Cells stand face to face in a pack, clamped with up to 5 kN, and their aluminium cans must not touch electrically. Design the covering for the can's floor and four sides. It has to withstand 2.5 kV DC.

The can with its lid is 71.3 x 173.6 mm and 203.9 mm high. Its upright corners have a radius of 3.2 mm, its lower edges 2.8 mm. Insulating tape, 0.1 mm thick, already covers the lowest and highest 6 mm of the sides, the corner points there, and a border of the floor. The floor passes heat to a cold plate. The bay is tight: beyond the bare can there is 0.3 mm at each narrow side. The top is covered separately.

Two million cells a year are covered, and the covering stays on for ten years.

A thin film insulates without blocking heat, so I choose self-adhesive polyester, 0.1 mm thick. A shrunk sleeve would leave the floor bare; a single die-cut sheet covers it.

The sheet runs under the floor and up both large faces in one piece, so no seam lies where cells are clamped or cooled. Flaps from each face fold round the upright corners. On each narrow side the inner flap reaches 10 mm past the middle and the outer one ends at the middle, which gives a 10 mm lap.

The flaps start 3 mm above the sheet's underside, because film can't fold round a corner in three directions. The tape closes that gap and runs 3 mm or so behind the flaps. Tape and lap together take the whole 0.3 mm at each narrow side, so there is no room for a wrinkle. The voltage has to be proved by test, at the lower corners first.

The part in build123d (millimetres):

```python
"""Outer wrap."""

from build123d import *

WIDTH, LENGTH, HEIGHT = 71.7, 174.2, 204.5
FILM = 0.1
PATCH_T = 0.3
LAP = 10  # under the seam
CORNER_R, HEEL_R = 3.2, 2.8
CAN_L = LENGTH - 6 * FILM
LID_TOP = HEIGHT - PATCH_T - FILM
OUTER_WRAP = ((WIDTH - FILM) / 2, CAN_L / 2 + 1.5 * FILM, LID_TOP, CORNER_R + FILM, HEEL_R + FILM)
FLAPS = [(-1, 0, LAP), (1, FILM, 0)]  # side, lift over the inner flap, reach past the middle


def folded(path, t, r, width, plane):
    """A strip of thickness t, folded along its middle line with inside radius r."""
    with BuildPart() as strip:
        with BuildSketch(plane):
            with BuildLine():
                FilletPolyline(*path, radius=r + t / 2)
            trace(line_width=t)
        extrude(amount=width / 2, both=True)
    return strip.part


def envelope(x, y, top, corner_r, heel_r):
    """One film under the floor and up both faces; its flaps lap in the middle of the narrow sides."""
    low, foot = FILM / 2, heel_r + FILM
    with BuildPart() as wrap:
        add(folded([(-x, top), (-x, low), (x, low), (x, top)], FILM, heel_r, 2 * (y - corner_r) - FILM, Plane.XZ))
        for side, lift, reach in FLAPS:
            flaps = [(-side * reach, -y - lift), (side * x, -y - lift), (side * x, y + lift), (-side * reach, y + lift)]
            add(folded(flaps, FILM, corner_r, top - foot, Plane.XY.offset((foot + top) / 2)))
    return wrap.part


result = envelope(*OUTER_WRAP)
```
